Exhaust gas at about 490 °C enters a silencer through this piece. Outside, it meets a pipe of 219 mm outside and 211 mm inside diameter end to end, and a band clamp 120 mm wide is centred over that joint. It is welded into the silencer's stainless end plate, which is 5 mm thick. Inside, the silencer's perforated core, 221 mm in bore, ends 25 mm short of the plate when cold. The core is free at this end and grows up to 14 mm toward the plate, so it must slide on this piece and stay guided by at least 40 mm. The space round the core is packed with wool and cannot be reached later. Each set has two silencers, and 60 sets are built a year.

The stub is a joint on one side and a slide on the other, and a plain tube serves both. Its 219 x 4 mm section matches the pipe, so the gas meets no step and the band clamp sits on one diameter. In the 221 mm core it has 1 mm of play all round.

Its length adds up from the plate. Outside, 80 mm gives the clamp its 60 mm and leaves 20 mm beside the weld. The plate takes 5 mm. Inside, 25 mm bridges the gap left for growth, and 50 mm laps into the core. That makes 160 mm. When hot, the core moves up to 14 mm further over the stub, and 11 mm of the gap remain.

I choose stainless 304, since the stub runs hot and its inner end is shut in where nobody can repaint it; it also welds readily to the stainless plate. It is sawn from tube and deburred at both ends, since a burr on the inner end could catch in the core as it slides. It needs no further work.

CAD program (CadQuery, mm):

```python
"""Silencer stub."""

import cadquery as cq

PIPE_D = 219
PIPE_WALL = 4
PIPE_BORE = PIPE_D - 2 * PIPE_WALL
SILENCER_END = 5
SLIP_GAP = 25
SLIP_LAP = 50
INLET_STUB = 80

outside = PIPE_D
bore = PIPE_BORE
length = SLIP_LAP + SLIP_GAP + SILENCER_END + INLET_STUB

result = cq.Workplane("YZ").circle(outside / 2).circle(bore / 2).extrude(length)
```
